Between a robot's elbow and its forearm sits a hollow corner piece that has no motor of its own. It turns with the elbow's output and carries the forearm's roll joint, whose axis crosses the elbow axis at right angles. Measure from that crossing.

Elbow side: a spigot 88 across enters by 16.5, with the seam 76 mm away. Eight radial M5 threads lie 8.25 inside the seam. Forearm side: a spigot 64 across enters by 12.5, seam at 68.5 mm, eight radial M4 threads 6.25 inside. Plastic bands 1.5 thick, 17 and 15 wide, are to hide the screws flush.

The back, opposite the elbow, is closed by a cap 76 across, leaning 18° away from the forearm, on four M2.5 screws; hands guide the harness through it. The elbow peaks at 150 N m. It is seen by patients. 150 are needed yearly.

With no motor inside, this is an elbow pipe with a socket at each end. It is sand cast in A356 round a core; only the sockets, seams and cap face are milled, and it is painted white.

Each socket is bored to its spigot and takes eight countersunk screws through the wall. The screws sit in a recess 1.5 deep, and the bands fill it flush. For that the skin is 106 across where the elbow band ends, 17 from its seam, and 80 across where the forearm band ends, 15 from its seam. With a plain taper to the seams and a blend of 8 between port and body, the elbow band would stand about 1.1 proud at its inner edge and the forearm band would lie 0.9 low, or about 3 where the blend ran into its recess. So the blend is 3, and the body draws in behind the elbow band to let it end short of that recess. A ledge remains behind each socket, where the bore drops to 79 on the elbow side and 55 on the forearm side. Both leave ample room for the harness.

The body shrinks from 106 at the elbow band to 99 level with the port's underside, 94 in the middle and 76 at the cap, and the port tapers to 80 at its band. The opening under the cap is 57 across, enough for fingers and plugs.

The weakest ring is the forearm socket, 77 outside and 64 inside. With the screw holes taken out, 150 N m / 19,000 mm³ gives about 8 MPa.

CAD program (CadQuery, mm):

```python
"""Forearm root."""

import math
import cadquery as cq

CLEAR = {4: 4.5, 5: 5.5}  # clearance holes
PITCH = {2.5: 0.45}
SUNK = 2.24  # a countersunk head, in screw diameters
LEAD = 0.5  # lead-in chamfers
JOINT_GAP = 0.5
LARGE = dict(spigot=88, spigot_length=17, radial=5)
SMALL = dict(spigot=64, spigot_length=13, radial=4)
BOLTS = 8
RADIAL_START = 22.5
CAP_SLANT = 18
CAP_SCREW = 2.5
CAP_THREAD = 4.5
CAP_SCREW_ANGLES = (50, 130, 230, 310)
CAP_SCREW_IN = 5.5
BARREL_WALL = 4.5
BAND_THICK = 1.5
BASE_NECK, BASE_PORT, BASE_BAND = 53, 76, 17
WAIST, CAP, RIM, SHIFT = 47, 38, 38, 3
ROOT, NECK, PORT, BAND = 44, 40, 68.5, 15
BLEND = 3  # a larger blend would run into the forearm band's recess


def tan(degrees):
    return math.tan(math.radians(degrees))


def turned(*points):
    """A solid of revolution about Z, through (radius, z)."""
    return cq.Workplane("XZ").polyline(points).close().revolve(360, (0, 0), (0, 1))


def tapped(d, thread):
    """A tapped hole that runs down from z = 0."""
    core, deep = (d - PITCH[d]) / 2, thread + 3 * PITCH[d]
    return turned((0, 0), (d / 2, 0), (d / 2, -thread), (core, -thread), (core, -deep), (0, -deep - core * tan(20)))


def countersunk(d, deep):
    """A countersunk clearance hole that runs down from z = 0."""
    head, shank = SUNK * d / 2, CLEAR[d] / 2
    return turned((0, 2), (head, 2), (head, 0), (shank, shank - head), (shank, -deep), (0, -deep))


def circle_on(plane, radius, offset=0):
    return cq.Workplane(plane).workplane(offset=offset).circle(radius).val()


def port_bore(m):
    return (m["spigot"] - 9) / 2


def socket(m, neck, band):
    """What is cut into a port whose face lies on z = 0: the spigot's seat, the band's recess and the radial screws' holes."""
    recess = neck - BAND_THICK
    seat = m["spigot"] / 2
    depth = m["spigot_length"] - JOINT_GAP
    cuts = turned((0, 1), (seat + LEAD, 1), (seat + LEAD, 0), (seat, -LEAD), (seat, -depth), (0, -depth))
    cuts = cuts.union(turned((recess, -band), (neck + 12, -band), (neck + 12, 1), (recess, 1)))
    screw = (
        countersunk(m["radial"], recess - seat + 1)
        .rotate((0, 0, 0), (0, 1, 0), 90)
        .translate((recess - 0.1, 0, -depth / 2))
    )
    for k in range(BOLTS):
        cuts = cuts.union(screw.rotate((0, 0, 0), (0, 0, 1), RADIAL_START + k * 360 / BOLTS))
    return cuts


slant = tan(CAP_SLANT)
cap_plane = cq.Plane((-SHIFT, 0, RIM), (1, 0, slant), (-slant, 0, 1))

# A barrel and its port as one smooth body.
# As wide as the elbow band where its recess ends, then drawn in to leave the port's blend room; the recess takes off what is wider
heights = [(-BASE_PORT, BASE_NECK + 3), (BASE_BAND - BASE_PORT, BASE_NECK), (-NECK, WAIST + 2.5), (0, WAIST)]
sections = [circle_on(cq.Plane((0, 0, z), (-1, 0, 0), (0, 0, 1)), r) for z, r in heights]
sections.append(circle_on(cq.Plane((-SHIFT, 0, RIM), (-1, 0, -slant), (-slant, 0, 1)), CAP))
tip = NECK - (ROOT - NECK) * BAND / (PORT - BAND)  # makes the port as wide as its band where the recess ends
port = cq.Workplane(obj=cq.Solid.makeCone(ROOT, tip, PORT)).rotate((0, 0, 0), (0, 1, 0), 90)
skin = (
    cq.Workplane(obj=cq.Solid.makeLoft(sections))
    .union(port)
    .edges(cq.selectors.BoxSelector((15, -50, -50), (52, 50, 50)))
    .fillet(BLEND)
    .cut(cq.Workplane(cap_plane).rect(200, 200).extrude(30))
)

# The cored hollow, without the seats.
cavity, mouth, throat = WAIST - BARREL_WALL, port_bore(LARGE), CAP - CAP_SCREW_IN - 4
upper_room = cq.Solid.makeLoft(
    [circle_on("XY", cavity, -5), circle_on(cap_plane, throat, -9), circle_on(cap_plane, throat, 1)], True
)
room = (
    turned(
        (0, -BASE_PORT - 1), (mouth, -BASE_PORT - 1), (mouth, 20 - BASE_PORT),
        (cavity, 50 - BASE_PORT), (cavity, -5), (0, -5),
    )
    .union(cq.Workplane(obj=upper_room))
    .union(cq.Workplane("YZ").circle(port_bore(SMALL)).extrude(PORT + 26))
)

forearm_socket = socket(SMALL, NECK, BAND).rotate((0, 0, 0), (0, 1, 0), 90).translate((PORT, 0, 0))
elbow_socket = socket(LARGE, BASE_NECK, BASE_BAND).rotate((0, 0, 0), (1, 0, 0), 180).translate((0, 0, -BASE_PORT))

cap_hole = tapped(CAP_SCREW, CAP_THREAD).val()
cap_radius = CAP - CAP_SCREW_IN
cap_screws = (
    cq.Workplane(cap_plane)
    .pushPoints([
        (cap_radius * math.cos(math.radians(a)), cap_radius * math.sin(math.radians(a))) for a in CAP_SCREW_ANGLES
    ])
    .eachpoint(lambda loc: cap_hole.moved(loc), True)
)

result = skin.cut(room).cut(forearm_socket).cut(elbow_socket).cut(cap_screws)
```
